At the outer end of a delta robot's arm, a cross shaft carries two rods. The part joins the arm's tube to that shaft's bearings. Origin: the middle of the shaft; x outward along the arm, y along the shaft, z up.

- Tube: carbon, 75 mm outside and 71 inside, axis at z 35, ending at x −55; bonded. Its other end is closed by the arm's root.
- Bearings: two, 22 mm outside and 6 mm wide, with 25 mm flanges that lie on faces at y ±39.5. They must be closely in line.
- Rod forks swing all round the shaft from y ±41.5 outward.
- Each rod pulls or pushes with up to 1.1 kN at y ±68.
- The arm's tip is thrown about at 3 g, so every gram counts.
- Dry indoor air; 300 a year.

Two bearings 76 mm apart only run freely if their seats share one axis. I bore both in a single pass through the block, to 21.99 mm for a light press. A bearing is pressed in from each end, so both mouths have a 0.4 mm chamfer as a lead-in; at a sharp mouth the bearing's hard steel ring would shave the soft aluminium or tilt.

The block is 32 mm square and 79 mm long, which leaves 5 mm round the bore, and three of its long edges are chamfered 5 mm. Above and behind it a round cup meets the tube, with a spigot 70.8 mm across and 35 mm long for 0.1 mm of glue all round. If both rods pull square to the arm, the bond's middle sees 2.2 kN × 72 mm = 160 Nm, or about 1.2 MPa in the glue. Without a vent the head would seal the tube: over its 35 mm the spigot would drive up to 0.14 litre of air out through the wet glue, which can leave channels in the bond. So a 3 mm vent runs along x at y 0, z 26, from the flat face above the block into the deeper pocket, and the air leaves through it.

Weight comes off inside and out. Two stepped pockets, 66 and 44 mm across, hollow the cup from the tube's side and leave 11 mm between the deeper floor and the block. The cup's upper front is cut away on a slope. It is 6061, milled from a block. All of it stays inside y ±39.5, clear of the forks.

The part in build123d (millimetres):

```python
"""Elbow head."""

import math
from typing import NamedTuple
from build123d import *

class Holes(NamedTuple):
    """Like holes in one face, whose normal points out of the metal."""
    name: str
    face: Plane
    at: list
    d: float
    depth: float
    kind: str = "drill"      # drill, flat (flat floor), ream, bore or tap
    through: bool = False
    head: tuple = ()         # counterbore: diameter, depth
    lead: float = 0.4        # chamfer or countersink at the mouth
    fine: float = 0          # pitch of a fine thread

    @property
    def pitch(self):
        return self.fine or PITCH[self.d]


PITCH = {3: 0.5, 4: 0.7, 5: 0.8, 6: 1, 8: 1.25, 10: 1.5, 16: 2}
BOND = 0.2                   # glue gap, on the diameter
ARM_REACH, ELBOW_DROP = 405, 35
ARM_D, ARM_WALL, ARM_START, ARM_TUBE, ARM_LAP, ARM_HOLLOW = 75, 2, 95, 255, 35, 66
ARM_SPIGOT = ARM_D - 2 * ARM_WALL - BOND
JOINT_WIDTH = 79
JOINT_RING = 22
JOINT_SEAT = JOINT_RING - 0.01                       # M7
ELBOW_BLOCK, ELBOW_CHAMFER = 32, 5
ELBOW_BROW = [(-ELBOW_BLOCK / 2, 36), (-38, ELBOW_DROP + ARM_D / 2 + 1), (0, ELBOW_DROP + ARM_D / 2 + 1), (0, 36)]
ELBOW_ROOMS = [(ARM_HOLLOW, ELBOW_DROP, -39), (44, 26, -27)]      # diameter, height of the centre, x of the floor
ELBOW_NECK = ARM_START + ARM_TUBE - ARM_REACH
ELBOW_CUP = [(ARM_SPIGOT / 2, ELBOW_NECK - ARM_LAP, 1), (ARM_SPIGOT / 2, ELBOW_NECK), (ARM_D / 2, ELBOW_NECK), (ARM_D / 2, -ELBOW_BLOCK / 2)]
# The bearing seats are one bore, with a lead-in at each end. The vent lets air out of the tube as the spigot enters.
ELBOW_HOLES = [*[Holes("bearing seats", side.offset(JOINT_WIDTH / 2), [(0, 0)], JOINT_SEAT, JOINT_WIDTH, "bore", True) for side in (Plane.XZ, Plane.ZX)],
               Holes("vent", Plane.YZ.offset(-ELBOW_BLOCK / 2), [(0, 26)], 3, 11, through=True, lead=0)]


def chamfered(points):
    """The corners of a half section; a third number at a corner is its chamfer."""
    out = []
    for k, (r, z, *size) in enumerate(points):
        if not size:
            out.append((r, z))
            continue
        for other in (points[k - 1], points[(k + 1) % len(points)]):
            share = size[0] / math.hypot(other[0] - r, other[1] - z)
            out.append((r + (other[0] - r) * share, z + (other[1] - z) * share))
    return out


def turned(points, on=Plane.XY, mode=Mode.ADD):
    """Revolves a half section of (radius, height) about the normal of a plane."""
    with BuildSketch(Plane(on.origin, x_dir=on.x_dir, z_dir=-on.y_dir)) as half:
        with BuildLine():
            Polyline(*chamfered(points), close=True)
        make_face()
    revolve(half.sketch, Axis(on.origin, on.z_dir), mode=mode)


def disc(d, start, end, at=((0, 0),), on=Plane.XY, mode=Mode.ADD):
    """Round bosses or pockets between two heights over a plane."""
    with BuildSketch(on.offset(start)) as rounds:
        with Locations(*at):
            Circle(d / 2)
    extrude(rounds.sketch, end - start, dir=on.z_dir, mode=mode)


def pilot_of(h):
    """Diameter and full depth of the drill that opens a hole."""
    if h.kind == "tap":
        return round(h.d - h.pitch, 1), h.depth + (0 if h.through else 3 * h.pitch)
    if h.kind == "ream":
        return round(h.d) - (0.2 if h.d <= 12 else 0.4), h.depth + (0 if h.through else 1)
    return round(h.d) - 0.5 if h.kind == "bore" else h.d, h.depth


def drilled(sets):
    """Cuts sets of holes, with their lead-ins, counterbores and 140 degree drill points."""
    for h in sets:
        r, (pilot, reach) = h.d / 2, pilot_of(h)
        mouth = [(r + h.lead, 0), (r, -h.lead)] if h.lead else [(r, 0)]
        if h.head:
            mouth = [(h.head[0] / 2, 0), (h.head[0] / 2, -h.head[1]), (r, -h.head[1])]
        floor = [(0, -h.depth)]
        if not h.through and h.kind not in ("flat", "bore"):
            run_out = [(pilot / 2, -h.depth), (pilot / 2, -reach)] if reach > h.depth else []
            floor = [*run_out, (0, -reach - pilot / 2 * math.tan(math.radians(20)))]
        with BuildPart(mode=Mode.PRIVATE) as hole:
            turned([(0, 0), *mouth, (r, -h.depth), *floor])
        with Locations(*[h.face.location * Pos(x, y) for x, y in h.at]):
            add(hole.part, mode=Mode.SUBTRACT)


def elbow_brow():
    with BuildSketch(Plane.XZ) as brow:
        Polygon(*ELBOW_BROW, align=None)
    return brow.sketch


with BuildPart() as head:
    Box(ELBOW_BLOCK, JOINT_WIDTH, ELBOW_BLOCK)
    chamfer(head.edges().filter_by(Axis.Y).filter_by(lambda e: e.center().X > 0 or e.center().Z < 0), ELBOW_CHAMFER)
    turned([*ELBOW_CUP, (0, -ELBOW_BLOCK / 2), (0, ELBOW_NECK - ARM_LAP)], Plane((0, 0, ELBOW_DROP), x_dir=(0, 0, 1), z_dir=(1, 0, 0)))
    extrude(elbow_brow(), ARM_D, both=True, mode=Mode.SUBTRACT)
    for d, z, floor in ELBOW_ROOMS:
        disc(d, ELBOW_NECK - ARM_LAP, floor, [(0, z)], Plane.YZ, Mode.SUBTRACT)
    drilled(ELBOW_HOLES)

result = head.part
```
